At 3000 rpm and up to 7.1 N m, this part carries a servo motor's rotor and drives the customer's hub; 20,000 a year are needed. Ahead of the mounting face, the hub fits 19 h6 out to 35 mm, with a 6 x 6 x 25 mm key centred at 19.5 mm, and a 20 mm lip seal runs within 2.5 mm of the face. Behind it, a 20 mm bearing sits from 5.5 to 19.5 mm and a 15 mm one from 94.5 to 105.5 mm. Between them a 22 mm bore core, 60 mm long from 30 mm back, has a 2.5 mm ring at each end and a 2.95 mm wide tab that reaches to 9.85 mm from the axis. An encoder with a 9 mm, 1:10 taper bore starts 114 mm back and is drawn on by an M4 screw. The hub pulls sideways with 390 N at the key's middle and pushes inward with 150 N.

The front bearing takes 533 N and the rear one 143 N. Bending is highest under the front bearing, at 390 N x 32 mm / 787 mm³ = 16 MPa, so fits and shoulders set the diameters. Plain C45 is enough, turned from bar and ground on the seats.

A 26 mm collar stands between the front bearing and the core's front ring; each stops on one of its faces. A circlip groove ahead of that bearing takes the inward push. The core's seat is 22.03 mm, for a press fit, and 1 mm longer than core and rings, in case a pack comes out long. A 3 mm keyway takes the tab. Behind the seat the shaft drops to 19 mm, so the tab passes over it.

The 20 mm journal runs on under the lip seal, where it is hardened, and ends in a square shoulder 4.5 mm ahead of the face as a stop for the hub. An M6 thread in the front end draws the hub on; an M4 thread in the tail holds the encoder. The seats are ground true to each other between centres, and a square-mouthed hole would give the grinder's centre only an edge to bear on. So both threads open in a 60° centre: 9.6 mm across in front, and 6 mm in the tail, whose end face is only 6.9 mm. That leaves 6.3 mm of M4 thread.

CAD program (CadQuery, mm):

```python
"""Shaft."""

from math import radians, tan
import cadquery as cq

M3, M4, M6 = 3, 4, 6
TAP_DRILL = {M3: 2.5, M4: 3.3, M6: 5}
LEAD_IN = 0.5
FLANGE_T = 8
FRONT_BEARING = (20, 47, 14)  # 6204, the fixed bearing
FRONT_BEARING_AT = -19.5
SHAFT_CLIP_D = 19
SHAFT_CLIP_GROOVE = 1.3
HOUSING_AT, HOUSING_L = -FLANGE_T, 95
SHIELD_AT, SHIELD_T = HOUSING_AT - HOUSING_L, 7
SHIELD_WALL = 3
REAR_BEARING = (15, 35, 11)  # 6202, the floating bearing
WAVE_ROOM = 1.5
REAR_BEARING_AT = SHIELD_AT - SHIELD_T + SHIELD_WALL + WAVE_ROOM
SHAFT_D, SHAFT_L = 19, 35
SHOULDER_AT, SHOULDER_EDGE = 4.5, 0.2  # a hub stops here, 1.5 clear of the flange's spigot, which stands 3 ahead of the mounting face
END_THREAD, END_HOLE, END_CENTRE_D = 16, 21, 9.6  # centre hole DIN 332 D M6, to draw a hub on and hold it
KEY, KEY_AT, KEYWAY_DEPTH, KEYWAY_W = (25, 6, 6), 19.5, 3.5, 5.97  # P9
JOURNAL_FIT, CORE_FIT = 0.01, 0.03  # k5 under the bearings; press fit of the rotor core
COLLAR_D, CORE_SEAT_D, ABUTMENT_D, NECK_D = 26, 22, 19, 12
TAPER_D, TAPER, TAPER_AT, TAIL_AT = 9, 1 / 10, -114, -129  # encoder taper
TAIL_THREAD, TAIL_HOLE, TAIL_CENTRE_D = 8, 11, 6  # its 60 degree centre, with the front one, carries the shaft for grinding
GRIND_RELIEF, SEAT_SPARE = (1.1, 0.2), 1  # the core's seat has room for a pack that is two sheets long
SHEET_T, SHEETS = 0.5, 120
STACK_L = SHEETS * SHEET_T
STACK_AT = -30
STACK_END_AT = STACK_AT - STACK_L
CORE_KEYWAY_W, CORE_KEYWAY_FLOOR, CORE_KEYWAY_ENDS = 3, 9.7, (STACK_END_AT - 6, STACK_AT)
RING_T = 2.5


def lean(height, angle):
    """How far a face with this draft moves over a height."""
    return abs(height) * tan(radians(angle))


def half_section(points):
    """A closed section for revolving about Z, from (radius, z)."""
    return cq.Workplane("XZ").polyline(points).close()


def ring_section(inner_d, outer_d, z0, z1):
    return half_section([(inner_d / 2, z0), (outer_d / 2, z0), (outer_d / 2, z1), (inner_d / 2, z1)])


def taper_r(z):
    return (TAPER_D + (z - TAPER_AT) * TAPER) / 2


def shaft_front():
    """The outside from the shaft end back to the collar, as (radius, z)."""
    end, journal = SHAFT_D / 2, (FRONT_BEARING[0] + JOURNAL_FIT) / 2
    return [(end - 1, SHAFT_L), (end, SHAFT_L - 1), (end, SHOULDER_AT), (journal - SHOULDER_EDGE, SHOULDER_AT), (journal, SHOULDER_AT - SHOULDER_EDGE),
            (journal, FRONT_BEARING_AT), (COLLAR_D / 2 - 0.3, FRONT_BEARING_AT), (COLLAR_D / 2, FRONT_BEARING_AT - 0.3)]


def shaft_rear():
    """The outside from the tail forward to the collar, as (radius, z)."""
    journal, seat = (REAR_BEARING[0] + JOURNAL_FIT) / 2, (CORE_SEAT_D + CORE_FIT) / 2
    shoulder, seat_end = REAR_BEARING_AT + REAR_BEARING[2], STACK_END_AT - RING_T - SEAT_SPARE
    return [(taper_r(TAIL_AT) - 0.3, TAIL_AT), (taper_r(TAIL_AT + 0.3), TAIL_AT + 0.3), (TAPER_D / 2, TAPER_AT), (TAPER_D / 2, TAPER_AT + 2), (NECK_D / 2, TAPER_AT + 3.5),
            (NECK_D / 2, REAR_BEARING_AT - 1), (journal - 0.5, REAR_BEARING_AT - 1), (journal, REAR_BEARING_AT), (journal, shoulder), (ABUTMENT_D / 2, shoulder),
            (ABUTMENT_D / 2, seat_end - LEAD_IN), (seat - 0.3, seat_end - LEAD_IN), (seat, seat_end), (seat, STACK_AT + RING_T), (COLLAR_D / 2, STACK_AT + RING_T)]


def shaft_reliefs():
    """Run-outs for the grinding wheel at the four shoulders, as (diameter, rear edge)."""
    width, depth = GRIND_RELIEF
    return [(SHAFT_D - 2 * depth, SHOULDER_AT), (FRONT_BEARING[0] - 2 * depth, FRONT_BEARING_AT), (CORE_SEAT_D - 2 * depth, STACK_AT + RING_T - width),
            (REAR_BEARING[0] - 2 * depth, REAR_BEARING_AT + REAR_BEARING[2] - width)]


groove = FRONT_BEARING_AT + FRONT_BEARING[2]
end_hole = [(0, SHAFT_L - END_HOLE), (TAP_DRILL[M6] / 2, SHAFT_L - END_HOLE), (TAP_DRILL[M6] / 2, SHAFT_L - END_THREAD), (M6 / 2, SHAFT_L - END_THREAD),
            (M6 / 2, SHAFT_L - lean((END_CENTRE_D - M6) / 2, 60)), (END_CENTRE_D / 2, SHAFT_L)]
tail_hole = [(TAIL_CENTRE_D / 2, TAIL_AT), (M4 / 2, TAIL_AT + lean((TAIL_CENTRE_D - M4) / 2, 60)), (M4 / 2, TAIL_AT + TAIL_THREAD),
             (TAP_DRILL[M4] / 2, TAIL_AT + TAIL_THREAD), (TAP_DRILL[M4] / 2, TAIL_AT + TAIL_HOLE), (0, TAIL_AT + TAIL_HOLE)]

shaft = half_section([*end_hole, *shaft_front(), *reversed(shaft_rear()), *tail_hole]).revolve(360, (0, 0, 0), (0, 1, 0))
for d, z in shaft_reliefs():
    shaft = shaft.cut(ring_section(d, d + 2, z, z + GRIND_RELIEF[0]).revolve(360, (0, 0, 0), (0, 1, 0)))
shaft = shaft.cut(ring_section(SHAFT_CLIP_D, COLLAR_D, groove, groove + SHAFT_CLIP_GROOVE).revolve(360, (0, 0, 0), (0, 1, 0)))

keyway = (
    cq.Workplane("YZ", origin=(SHAFT_D / 2, 0, KEY_AT))
    .slot2D(KEY[0], KEYWAY_W, 90)
    .extrude(-KEYWAY_DEPTH)
)
# Keyway of the rotor core, open to the rear
core_keyway = (
    cq.Workplane("YZ", origin=(CORE_KEYWAY_FLOOR, 0, sum(CORE_KEYWAY_ENDS) / 2))
    .slot2D(CORE_KEYWAY_ENDS[1] - CORE_KEYWAY_ENDS[0] + CORE_KEYWAY_W, CORE_KEYWAY_W, 90)
    .extrude(COLLAR_D / 2)
)

result = shaft.cut(keyway).cut(core_keyway)
```
